The wall printer's floor track comes in two sections that fitters join on site. Dowels already line up the rails. This part keeps the butt joint closed when the track is rolled along the floor, against a pull of 50 N.

It lies across the joint in the downward T-slot of a 30 mm aluminium rail. Measured up from the rail's lower face, the slot narrows from 10.6 mm at its mouth to 8.2 at 1.2 deep and keeps that width to 2.2, then is 16.5 wide to 5.2, then narrows evenly to 8.9 at its floor, 9.0 deep. Caster nuts leave the slot free for 92 mm into the long section and 97 mm into the short one.

Joining and parting happen at every job and must need no tools. Dry rooms. Each track has two such joints, so we need 600 a year.

A joint that is opened at every job wears its threads, so I use steel: 12 × 5 mm bright S235 flat bar, sawn to 120 mm, tapped and zinc plated.

The slot sets the section. The bar rests on the lips at 2.2 mm, so its upper face is 7.2 mm deep. There the slot is 12.5 mm wide, which leaves 0.25 mm on each side of the bar.

Three M6 threads go right through, one at 32 mm on the long section's side and two at 12 and 46 mm on the other. Knob screws with 8 mm of thread reach through lip and bar and stop 1 mm short of the slot's floor.

Turned by hand to 1 N m, one knob clamps with about 1 / (0.2 × 0.006) = 830 N. At a friction of 0.15 that holds 125 N, so even the side with a single screw resists the 50 N pull. The bar reaches 50 mm one way and 70 mm the other, clear of the caster nuts.

The model, in CadQuery:

```python
"""Splice bar. Lies in the rails' lower slots across the splice.
x = 0 is the joint, with the short section toward +x; z = 0 is the bar's underside, 2.2 above the rail's lower face."""

import cadquery as cq

SPLICE_KNOBS, SPLICE_BAR = (-32, 12, 46), (120, 12, 5)

length, width, thick = SPLICE_BAR
result = (
    cq.Workplane("XY")
    .box(length, width, thick, centered=(False, True, False))
    .translate((-50, 0, 0))
    .cut(
        cq.Workplane("XY")
        .pushPoints([(x, 0) for x in SPLICE_KNOBS])
        .circle(6 / 2)
        .extrude(thick)
    )
)
```
